At the lower end of a magnetically levitated pump shaft, one part must hold the thrust disc on and also serve as target for two inductive sensors. Heights are measured downward from the disc's lower face.

- Disc: 20 mm bore, 82 mm outside.
- Shaft end: M12 x 1.25 male thread from 2.4 to 14.4 mm.
- Sensors: two coils with 6 x 6 mm faces at 22.4 mm. One is on the axis and reads height across a gap of 0.6 mm. The other is centred 13.5 mm off the axis and must see pulses as the shaft turns.
- Surroundings: a fixed magnet yoke with a 36 mm bore.
- Motion: 25,000 rpm, with 0.2 mm of axial float either way. The part must not unbalance the shaft.
- Load: 11 kg of rotor hangs from the disc when the pump is upside down, or 108 N.
- Vacuum with nitrogen; no grease.
- Yearly need: 1,500.

Clamping, height sensing and speed sensing all fit in one closed nut, turned from 42CrMo4 bar and nickel plated. The steel is magnetic, so the coils respond to it.

The nut is 21.8 mm long, which puts its end 0.6 mm from the sensors; 0.4 mm is left when the shaft drops. The blind thread's drill point stops about 1.3 mm short of the end, so the middle coil faces unbroken metal.

The 28 mm outside reaches past the disc's 20 mm bore to clamp it, and clears the yoke by 4 mm. Two flats, 19 mm apart, are milled along the full length. The outer coil begins 10.5 mm from the axis and a flat lies at 9.5 mm, so each passing flat uncovers the coil: two pulses a turn. Being opposite, the flats keep the balance; they also take the spanner.

The thread runs 16.5 mm deep, so the shaft's end cannot bottom before the disc is tight. Thread lock keeps the nut from working loose as the shaft speeds up and brakes.

CAD program (FreeCAD, mm):

```python
"""Shaft nut. Its end is the axial sensor's target, and its two flats give the speed pulses.

The sensor end lies at z = 0 and the disc's lower face at z = NUT_H, 21.8 mm above it.
Z_DISC and Z_NUT are the heights of these two faces in the whole pump.
"""

import FreeCAD as App
import Part
from FreeCAD import Vector
from math import radians, tan

Z_DISC = 129.4
Z_NUT = 107.6
NUT_FLATS = 19
NUT_H = Z_DISC - Z_NUT
EDGE = 0.4
TAP, CORE = 12, 10.8
TAP_DEPTH, DEPTH = 16.5, 18.5


# The two round rims are broken by EDGE; the flats are cut afterwards, and their edges stay sharp
nut = Part.makeCylinder(14, NUT_H)
nut = nut.makeChamfer(EDGE, [e for e in nut.Edges if isinstance(e.Curve, Part.Circle)])
nut = nut.common(Part.makeBox(NUT_FLATS, 40, 60, Vector(-NUT_FLATS / 2, -20, -30)))

# Tapped hole from the top, with a 140 degree drill point
r = CORE / 2
tip = DEPTH + r / tan(radians(140 / 2))
points = [(0, 0), (0, -tip), (r, -DEPTH), (r, -TAP_DEPTH), (TAP / 2, -TAP_DEPTH), (TAP / 2, 0), (0, 0)]
profile = Part.Face(Part.makePolygon([Vector(x, 0, NUT_H + z) for x, z in points]))
hole = profile.revolve(Vector(0, 0, 0), Vector(0, 0, 1), 360)

result = nut.cut(hole)
Part.show(result)
```
